Four arms of a small quadcopter meet in a sandwich of two plates. A core between them must stop the arms from swinging when a motor hits something. Datum: body centre, x right, y aft, in mm.

- The arms are 4 thick. Each has a tongue from |x| = 4.5 to 9 that reaches in to |y| = 5, beside a shoulder at |y| = 11.5. The corners at its tip and root have 1.5 radii.
- Outside the tongues, the arms' inner edges run outward from (±9, -12.8) at 24.4° to x in front, and from (±9, 11.4) at 33° behind.
- The plates, 1 and 2 thick, have 3 mm holes at (±12.5, 2). Their side lobes end at x = ±21, with 45° flanks on |x| + |y| = 25.
- M2 board screws pass at (±18.03, 0).
- A knock puts 210 N sideways on one tongue.
- 100 a year; arms must come out by hand in the field.

Four sockets, pegs on both faces and a hundred pieces a year suit powder printing: no mould and no supports. Only the sockets' close fit needs handwork. PA12 is tough enough to take knocks.

The block is 4.05 mm thick, 0.05 more than the arms, so the plates clamp down on it. Each socket is drawn 4.25 mm wide for a 4.5 mm tongue, to be filed until the arm has no play, and 6.8 mm deep, so the shoulder seats before the tip. Powder printing can't hold a close fit: it scatters by some 0.2 mm either way, so a socket drawn 4.45 mm wide could leave 0.15 mm of play or come out 0.25 mm narrower than the tongue, too tight to free by hand. Drawn 4.25 mm wide, it comes out 0.05 to 0.45 mm narrower than the tongue, so there is always something to file. After printing each is filed evenly on both flanks, mouth included, until its tongue just pushes in by hand. A block that comes out thinner than the arms goes unclamped, but still keys them. Edges have a 0.3 mm lead-in. Over the remaining 3.45 mm of height, which filing only adds to, and the 3.5 mm of straight inner flank between the corner radii, the knock gives 210 / (3.45 x 3.5) = 17 MPa on average, well under what PA12 bears. Between front and rear sockets 9.4 mm of solid nylon remains.

Pegs 2.8 mm across and 0.9 mm high locate both plates without standing proud of the thinner one. As they sit 2 mm off the middle, the block fits one way round only. Two rows of small triangular cells pierce the centre.

CAD program (build123d, mm):

```python
"""Stiffening block. The core of the sandwich, alike on both faces: the plates pinch it, and its four sockets key the arms to each other."""

import math
from build123d import *

ARM_T = 4
BOARD_PITCH = 25.5  # all-in-one flight board, 25.5 x 25.5 M2, turned 45 degrees
BOARD_R = BOARD_PITCH / math.sqrt(2)
NUT_HOLE = 3
PEG_X, PEG_Y, PEG_HOLE = 12.5, 2, NUT_HOLE  # for the block's pegs; off the middle, so that it fits one way round only
MOTOR_X = 61.5
FRONT_MOTOR_Y = -40
PAD_ANGLE = 27
PAD_HALF = 6.8
PAD_SHOULDER = 5.6  # from the motor's axis to where the pad narrows at 45 degrees
FRONT_NECK = (3.7, 2.6)  # leading and trailing edge, from the pad's centre line
REAR_KINK = (35.5, 28.6)
FRONT_INNER_ANGLE = 24.4  # the edges that face the block
REAR_INNER_ANGLE = 33
ROOT_Y = 11.5  # the roots' shoulders bear on the block
TONGUE_X, TONGUE_Y, TONGUE_R = (4.5, 9), 5, 1.5  # a tongue keys each root into the block
LOBE_X, LOBE_Y, LOBE_R = 21, 4, 1
DIAMOND = LOBE_X + LOBE_Y  # the lobes' flanks run at 45 degrees
BLOCK_PINCH = 0.05  # thicker than the arms, so that the arm screws draw both plates down on it
BLOCK_T = ARM_T + BLOCK_PINCH
SOCKET_GRIP, SOCKET_SPARE = 0.25, 0.3  # a socket is narrower and deeper than its tongue; its width is filed to fit after printing
PEG_D, PEG_H = PEG_HOLE - 0.2, 0.9  # two on each face set the plates to the block and pass shear between them
LEAD_IN = 0.3  # on sockets and pegs
BLOCK_HOLE = 2.6  # for the board screws
TRUSS_X = (0.9, 2.2)
CELL_PITCH, CELL_BASE, CELL_HEIGHT, CELLS = 1.8, 2.6, 0.95, 7


def both_sides(*spots):
    return [(side * x, y) for x, y in spots for side in (-1, 1)]


SIDE_BOARD_HOLES = both_sides((BOARD_R, 0))
PEGS = both_sides((PEG_X, PEG_Y))
FRONT_PAD = Location((MOTOR_X, FRONT_MOTOR_Y), -PAD_ANGLE)


def on_pad(pad, u, v):
    spot = (pad * Pos(u, v)).position
    return spot.X, spot.Y


def along(start, angle, x=None, y=None):
    """Where the line through start, at that angle to x, reaches the given x or y."""
    slope = math.tan(math.radians(angle))
    return (x, start[1] + slope * (x - start[0])) if y is None else (start[0] + (y - start[1]) / slope, y)


def rounded_outline(corners):
    """A face through corners (x, y) or (x, y, radius)."""
    with BuildSketch() as outline:
        with BuildLine():
            Polyline([c[:2] for c in corners], close=True)
        make_face()
        for x, y, radius in (c for c in corners if len(c) == 3):
            fillet(outline.vertices().sort_by_distance((x, y, 0))[0], radius)
    return outline.sketch


def mirrored(half):
    """The corners of a symmetric outline from those of its right half, nose to tail."""
    return half + [(-x, *rest) for x, *rest in reversed(half)]


def neck(pad, v):
    """Where a pad's shoulder meets the shank, v from its centre line."""
    return on_pad(pad, -PAD_SHOULDER - (PAD_HALF - abs(v)), v)


def tongue_corners(inner_edge, end, grip=0, spare=0):
    """From a right-hand root's shoulder round its tongue to the arm's inner edge; with grip and spare, the block's socket for it."""
    inner, outer, tip = TONGUE_X[0] + grip / 2, TONGUE_X[1] - grip / 2, end * (TONGUE_Y - spare)
    return [(*spot, TONGUE_R) for spot in ((inner, end * ROOT_Y), (inner, tip), (outer, tip), along(*inner_edge, x=outer))]


FRONT_INNER_EDGE = (neck(FRONT_PAD, FRONT_NECK[1]), -FRONT_INNER_ANGLE)
REAR_INNER_EDGE = (REAR_KINK, REAR_INNER_ANGLE)


def block_seat(inner_edge, end):
    """The block's corners round a right-hand root: its socket, then along the arm's inner edge to the lobe's flank."""
    (x, y), angle = inner_edge
    slope = end * math.tan(math.radians(angle))
    meets_x = (DIAMOND - end * y + slope * x) / (1 + slope)
    return [*tongue_corners(inner_edge, end, SOCKET_GRIP, SOCKET_SPARE), along(*inner_edge, x=meets_x)]


front, rear = block_seat(FRONT_INNER_EDGE, -1), block_seat(REAR_INNER_EDGE, 1)
seats_x = max(front[-1][0], rear[-1][0])
with BuildPart() as block:
    extrude(rounded_outline(mirrored([*front, (LOBE_X, -LOBE_Y, LOBE_R), (LOBE_X, LOBE_Y, LOBE_R), *reversed(rear)])), BLOCK_T, dir=(0, 0, 1))
    levels = block.edges().group_by(Axis.Z)
    chamfer((levels[0] + levels[-1]).filter_by_position(Axis.X, -seats_x, seats_x), LEAD_IN)
    with Locations([(x, y, BLOCK_T / 2) for x, y in PEGS]):
        Cylinder(PEG_D / 2, BLOCK_T + 2 * PEG_H)
    levels = block.edges().group_by(Axis.Z)
    chamfer(levels[0] + levels[-1], LEAD_IN)
    with BuildSketch():
        for cell in range(CELLS):
            y = (cell - CELLS // 2) * CELL_PITCH
            base_x, way = (TRUSS_X[1], -1) if cell % 2 else (TRUSS_X[0], 1)
            corners = [(base_x, y - way * CELL_BASE / 2), (base_x + way * CELL_HEIGHT, y), (base_x, y + way * CELL_BASE / 2)]
            Polygon(*corners, align=None)
        mirror(about=Plane.YZ)
    extrude(amount=BLOCK_T, mode=Mode.SUBTRACT)
    with Locations([(x, y, BLOCK_T) for x, y in SIDE_BOARD_HOLES]):
        Hole(BLOCK_HOLE / 2)

result = block.part
```
